Please design the fixed lower half of a lift-off hinge. A cabinet door hangs on two, 490 mm apart, so we need 600 a year.

Datum is the pin's axis and the plane where the halves meet. The axis lies 7.5 mm in front of the door frame and 11 mm in from the cabinet's side. The frame is 3 mm sheet, flat from 5 to 16 mm in from that side. It has two 4.5 mm holes in line with the axis, 12.5 and 20.5 mm below the plane, reached only from inside.

The pin is 6.03 mm thick where it stays fast in this half. It reaches 9.5 mm below the plane and 22 mm above. The upper half is 14 mm across and starts 0.4 mm above the plane. It stands on the pin's end.

The door weighs 8 kg, with its centre 269 mm from the axis, and swings 255°. One hinge may carry all 78 N, plus 43 N sideways. Indoor air.

A round knuckle has to run into a narrow flat foot, small and strong, 600 times a year. Investment casting in 17-4PH gives that outline directly. Only the foot's face, two threads and the pin's seat are then machined.

The knuckle is 14 mm across, like the upper half, and leaves 4 mm of wall round the pin. The foot is 10 mm wide, so it sits on the frame's 11 mm flat and stays off the bend.

The pin is pressed into a blind 6 mm seat with 0.03 mm of interference. The seat's floor carries the door's weight even if the press fit slips. The top ends 0.4 mm below the joint plane, so the two knuckles never rub.

Two M4 threads, 8.5 mm deep, enter from the back below the pin. With the door at 90°, tipping about the foot's lower end gives 43 × 41 + 78 × 7.5 = 2,350 N·mm. If the upper screw, 17.5 mm up, held alone, it would see 134 N.

CAD program (FreeCAD, mm):

```python
"""Frame hinge."""

import math

import FreeCAD as App
import Part
from FreeCAD import Vector

HINGE_Y = -7.5
KNUCKLE_D, KNUCKLE_H, KNUCKLE_FACE = 14, 30, 0.4
HINGE_FOOT = 10
HINGE_PIN_D = 6
HINGE_PIN_DOWN = 9.5
HINGE_SCREW_ZS, HINGE_TAP = (-20.5, -12.5), 8.5
COARSE = {2: 0.4, 3: 0.5, 4: 0.7, 5: 0.8, 6: 1, 8: 1.25}
DRILL_POINT = 0.18  # of a 140 degree drill, in diameters
DOWN = Vector(0, 0, -1)


def rear(x, y, z):
    return App.Placement(Vector(x, y, z), App.Rotation(Vector(1, 0, 0), -90))


def tapped(d, depth, pitch=None):
    """A blind tapped hole down from z = 0, with its core drilling and point."""
    pitch = pitch or COARSE[d]
    core, drilled = d - pitch, depth + 2 * pitch
    thread = Part.makeCylinder(d / 2, depth, Vector(0, 0, 0), DOWN)
    drilling = Part.makeCylinder(core / 2, drilled, Vector(0, 0, 0), DOWN)
    point = Part.makeCone(core / 2, 0.05, DRILL_POINT * core, Vector(0, 0, -drilled), DOWN)
    return thread.multiFuse([drilling, point]).removeSplitter()


def frame_hinge_casting(stock=0):
    """Lower half of a lift-off hinge."""
    radius, side, back = KNUCKLE_D / 2, HINGE_FOOT / 2, stock - HINGE_Y
    fillet = 1.5

    # centre of the fillet between knuckle and foot, and its ends
    cx = side + fillet
    cy = math.sqrt((radius + fillet) ** 2 - cx ** 2)
    angle = math.atan2(cy, cx)
    tx, ty = radius * math.cos(angle), radius * math.sin(angle)
    mx = cx - fillet * math.cos(angle / 2)
    my = cy - fillet * math.sin(angle / 2)

    def at(x, y):
        return Vector(x, y, -KNUCKLE_H)

    outline = [
        Part.LineSegment(at(side, back), at(-side, back)),
        Part.LineSegment(at(-side, back), at(-side, cy)),
        Part.Arc(at(-side, cy), at(-mx, my), at(-tx, ty)),
        Part.Arc(at(-tx, ty), at(0, -radius), at(tx, ty)),
        Part.Arc(at(tx, ty), at(mx, my), at(side, cy)),
        Part.LineSegment(at(side, cy), at(side, back)),
    ]
    section = Part.Face(Part.Wire([curve.toShape() for curve in outline]))
    return section.extrude(Vector(0, 0, KNUCKLE_H - KNUCKLE_FACE))


half = frame_hinge_casting()
half = half.cut(Part.makeCylinder(HINGE_PIN_D / 2, KNUCKLE_H, Vector(0, 0, -HINGE_PIN_DOWN)))
for z in HINGE_SCREW_ZS:
    half = half.cut(tapped(4, HINGE_TAP).transformed(rear(0, -HINGE_Y, z).toMatrix()))

result = half.removeSplitter()
Part.show(result)
```
